- Stops air leaking through a hole in a speaker's baffle after a plug has been passed through it.
- Datum: centre of the hole, on the baffle's rear face; mm.
- Hole: 13 wide, 6 high, with a notch 4.4 wide and 1 high in the middle of its top edge.
- Five leads, each Ø0.8, lie side by side in the notch and leave to the rear. They are in place before this part goes on, with a plug, 11.8 × 4.5, on their rear end.
- The rear face is flat. The nearest boss begins 12 above the datum, and a loudspeaker's collar lies about 22 below.
- Air pressure from the cones only; indoors.
- Three holes per speaker: 180,000 a year.

The leads already carry their plug, so a closed patch could not be threaded over them. This one has a slit 4.4 mm wide, from its top edge down to the hole, and slides over the leads from below. Side by side the five leads take 4 mm, so they nearly fill slit and notch; only about 2 mm² of the notch stays open.

The patch measures 23 x 16 mm. That gives 5 mm of lap round the 13 x 6 mm hole for the adhesive, and its top edge, 8 mm above the hole's centre, stays 4 mm short of the boss.

Closed-cell foam 2 mm thick blocks air and needs no other fixing than its sticky face. It is cut on a steel-rule die, with plain edges and 1 mm corners.

The model, in FreeCAD:

```python
"""Lead stopping. A foam patch that closes a slot in the baffle behind a light bar's five leads."""

import FreeCAD as App
import Part
from FreeCAD import Vector

SLOT_W = 13
SLOT_H = 6
NOTCH_W = 4.4
STOPPING_LAP = 5
SEAL_T = 2

foam_w = SLOT_W + 2 * STOPPING_LAP
foam_h = SLOT_H + 2 * STOPPING_LAP

foam = Part.makeBox(foam_w, foam_h, SEAL_T, Vector(-foam_w / 2, -foam_h / 2, 0))
upright = [
    e for e in foam.Edges
    if abs(e.Vertexes[0].Z - e.Vertexes[-1].Z) > SEAL_T / 2
]
foam = foam.makeFillet(1, upright)

notch = Part.makeBox(
    NOTCH_W, 2 * STOPPING_LAP, SEAL_T, Vector(-NOTCH_W / 2, SLOT_H / 2, 0)
)

result = foam.cut(notch)
Part.show(result)
```
